- Seals the two halves of a servo drive's electronics box against dust and water jets, IP65. The box is opened now and then for service.
- The seat is a step inside the rim of a box 92 x 166 mm. Its outer edge runs 1.3 mm inside the box's outline, its inner edge 4.5 mm inside it.
- Round each of four M4 corner screws, spaced 78 x 156 mm, the seat curves inward: outer edge at 6.3 mm radius from the screw, inner edge at 9.5 mm.
- When the halves meet, metal on metal, the gap left for the seal is 1.4 mm.
- Only those four screws close the joint, up to 156 mm apart.
- 300 a year.

With screws 156 mm apart, a hard seal would bow the walls between them. Closed-cell NBR foam seals at low force and takes up small waves in the rim.

The sheet is 2 mm thick. In a gap of 1.4 mm it is squeezed by 30%, and because the metal faces stop the joint, that figure does not depend on how hard the screws are tightened.

The ring is 3 mm wide. Its outer edge keeps 0.2 mm from the step, so it drops in without buckling, and its inner edge ends flush with the wall. It follows the seat inside the corner screws, which leaves no screw hole to seal.

It is cut in one piece on a knife plotter. A laser is ruled out: most closed-cell NBR foam contains PVC, which gives off hydrogen chloride when burnt. There is no joint to leak, and at 300 a year no cutting die to pay for.

The part in FreeCAD (millimetres):

```python
"""Box gasket. The origin is on the motor shaft's axis, 46 mm above the box's lower edge and midway between its sides."""

import FreeCAD as App
import Part
from FreeCAD import Vector

AXIS_HEIGHT = 46
GASKET_T = 2
BOX_W = 92
BOX_H = 166
BOX_Y = BOX_H / 2 - AXIS_HEIGHT
BOX_WALL = 4.5
BOX_INNER_R = 3.5
LAND = 1.3
TONGUE_PLAY = 0.2
COVER_SCREWS = (BOX_W - 14, BOX_H - 10)
NOTCH_R = 5


def corners_of(size, centre=(0, 0)):
    return [Vector(centre[0] + i * size[0] / 2, centre[1] + j * size[1] / 2, 0) for i, j in ((1, 1), (-1, 1), (-1, -1), (1, -1))]


CORNER_SCREWS = corners_of(COVER_SCREWS, (0, BOX_Y))


def box_outline(inset):
    """The line that runs so far inside the box's wall, and inside its corner screws."""
    radius = BOX_INNER_R + BOX_WALL - inset
    width = BOX_W - 2 * (inset + radius)
    height = BOX_H - 2 * (inset + radius)
    outline = Part.makePlane(width, height, Vector(-width / 2, BOX_Y - height / 2, 0))
    for screw in CORNER_SCREWS:
        notch = Part.Face(Part.Wire(Part.makeCircle(NOTCH_R + inset + radius, screw)))
        outline = outline.cut(notch)
    return outline.Faces[0].makeOffset2D(radius)


outer = box_outline(LAND + TONGUE_PLAY).extrude(Vector(0, 0, GASKET_T))
inner = box_outline(BOX_WALL).extrude(Vector(0, 0, GASKET_T))
gasket = outer.cut(inner)

result = gasket
Part.show(result)
```
